- Reinforces a hull floor where an M10 bolt ties it to the frame.
- Floor and side wall are 3 mm steel sheet and meet at a right angle. The bolt's axis is 35 mm from the wall.
- Load: 1.1 kN of pull at each bolt, when a jolt throws the loaded hull upward at 1 g. It has to reach the side wall.
- The bolt is 20 mm long with a head of 16 mm; below the floor it needs 10 mm of thread.
- Room: an equipment plate begins 52 mm from the wall. At the front bolts, a battery pad begins 23.5 mm from the bolt's axis, measured along the wall.
- Inside the hull, dry.
- Quantity: 1,200 a year.

Without help, the floor would bend between bolt and wall. The moment is 1100 × 35 = 38.5 N m. A 44 mm strip of 3 mm floor would see about 580 MPa, far past yield. The same strip at 6 mm sees 146 MPa, so a 6 mm plate is enough even if the floor adds nothing.

It is S235, laser cut, 44 × 46 mm. The long side runs from the wall to just past the bolt, and its edge is welded to the wall so the pull goes there directly. It ends 6 mm before the equipment plate. Its width of 44 mm leaves 1.5 mm to the battery pad.

The 11 mm hole lies 35 mm from the wall edge. With 6 mm here and 3 mm of floor, an M10 × 20 bolt still has 11 mm for its thread below. Corners are rounded at 2 mm.

The part in CadQuery (millimetres):

```python
"""Tray doubler, centred on the origin, with its underside on z = 0. The +y edge goes against the side wall.

HULL_HALF, HULL_IN and TRAY_BOLT_Y are measured from the hull's middle.
"""

import cadquery as cq

PLATE = 6
CLEARANCE = {3: 3.2, 4: 4.5, 5: 5.5, 6: 6.6, 8: 9, 10: 11}
HULL_HALF = 250
HULL_T = 3
HULL_IN = HULL_HALF - HULL_T
TRAY_BOLT_Y = 212
DOUBLER = (44, 46)
DOUBLER_HOLE = (0, TRAY_BOLT_Y - HULL_IN + DOUBLER[1] / 2)


def flat(w, h, t, holes=(), d=0.0, r=0.0):
    """A rectangular plate or bar on z = 0, with holes of one size."""
    plate = cq.Workplane("XY").rect(w, h).extrude(t)
    if r:
        plate = plate.edges("|Z").fillet(r)
    if holes:
        plate = plate.cut(cq.Workplane("XY").pushPoints(holes).circle(d / 2).extrude(t))
    return plate


result = flat(*DOUBLER, PLATE, [DOUBLER_HOLE], CLEARANCE[10], 2)
```
